The tubular neck behind a robot's console is bent from one steel strip, which leaves a slot along its underside. Close the slot from inside, and let the antenna's lead through.

- Slot: 20 wide, on the neck's centre line.
- Length to close: from the console's rear box, 25 in front of the wall, to a steel frame 73 in front of it.
- The neck's floor is flat for at least 140 to each side.
- Antenna lead: 5 mm coax, in a rubber seal for a hole of 12, centred on the slot, 48 in front of the wall. The seal's lip is 15 across.
- Rain and spray come from below.
- The part goes in from the front before the frame is fitted.
- 200 a year.

The slot needs a lid that can be sealed for good to steel on all sides, so this is a small plate of 2 mm DC01, laser cut and welded in.

At 60 wide it laps the neck's floor by 20 on each side of the slot. That is ample for a weld. Its place across is set by the antenna's seal, not by the lap: the hole must be centred on the slot within 2 before the plate is tacked, or the seal's lip fouls the strip. Lengthwise it fits between box and frame with 0.2 at each end, so 47.6 long: it drops in without filing, and a weld still closes the joint.

The hole of 12 sits over the slot. The seal's lip of 15 hangs down between the strip's ends with 2.5 to spare on either side, so the neck itself needs no hole. The seal is rubber and goes in after welding and painting.

The model, in build123d:

```python
"""Neck floor. Closes the seam in the neck's foot."""

import math
from build123d import *

SHEET = 2
SHELL_T = 3
BAY_Y = -80
NECK_GAP = 10
BACK_DEPTH = 25
FRAME_T = 4
ANTENNA_XY = (0, -48)
COAX_HOLE = 12
CUT = Mode.SUBTRACT


def outline(corners):
    """A face through corners (u, v) or (u, v, radius)."""
    points, ends, edges = [Vector(*c[:2]) for c in corners], [], []
    for k, (corner, p) in enumerate(zip(corners, points)):
        r = corner[2] if len(corner) > 2 else 0
        a, b = (points[k - 1] - p).normalized(), (points[(k + 1) % len(points)] - p).normalized()
        half = math.acos(max(-1, min(1, a.dot(b)))) / 2
        ends.append((p + a * (r / math.tan(half)), p + (a + b).normalized() * (r / math.sin(half) - r), p + b * (r / math.tan(half))) if r else (p, None, p))
    for (start, middle, end), following in zip(ends, ends[1:] + ends[:1]):
        if middle is not None:
            edges.append(Edge.make_three_point_arc(start, middle, end))
        if (following[0] - end).length > 1e-6:
            edges.append(Edge.make_line(end, following[0]))
    face = Face(Wire(edges))
    return face if face.normal_at().Z > 0 else -face


def oblong(w, h, r=0, at=(0, 0)):
    return outline([(at[0] + a * w / 2, at[1] + b * h / 2, r) for a, b in ((1, 1), (-1, 1), (-1, -1), (1, -1))])


def disc(d, at=(0, 0)):
    return Face(Wire(Edge.make_circle(d / 2, Plane(origin=(*at, 0)))))


def prism(faces, axis, a, b, mode=Mode.ADD):
    """Extrudes faces from a to b along an axis; they are drawn in y, z for X, in x, z for Y and in x, y for Z."""
    plane, way = {"X": (Plane.YZ.offset(a), (1, 0, 0)), "Y": (Plane.XZ.offset(-a), (0, 1, 0)), "Z": (Plane.XY.offset(a), (0, 0, 1))}[axis]
    faces = faces if isinstance(faces, list) else [faces]
    add([Solid.extrude(face.moved(plane.location), Vector(way) * (b - a)) for face in faces], mode=mode)


def block(x, y, z, mode=Mode.ADD, r=0):
    prism(oblong(x[1] - x[0], y[1] - y[0], r, (sum(x) / 2, sum(y) / 2)), "Z", *z, mode)


def holes(d, spots, axis, a, b):
    prism([disc(d, spot) for spot in spots], axis, a, b, CUT)


with BuildPart() as plate:
    block((-3 * NECK_GAP, 3 * NECK_GAP), (BAY_Y + SHELL_T + FRAME_T + 0.2, -BACK_DEPTH - 0.2), (0, SHEET))
    holes(COAX_HOLE, [ANTENNA_XY], "Z", 0, SHEET)

result = plate.part
```
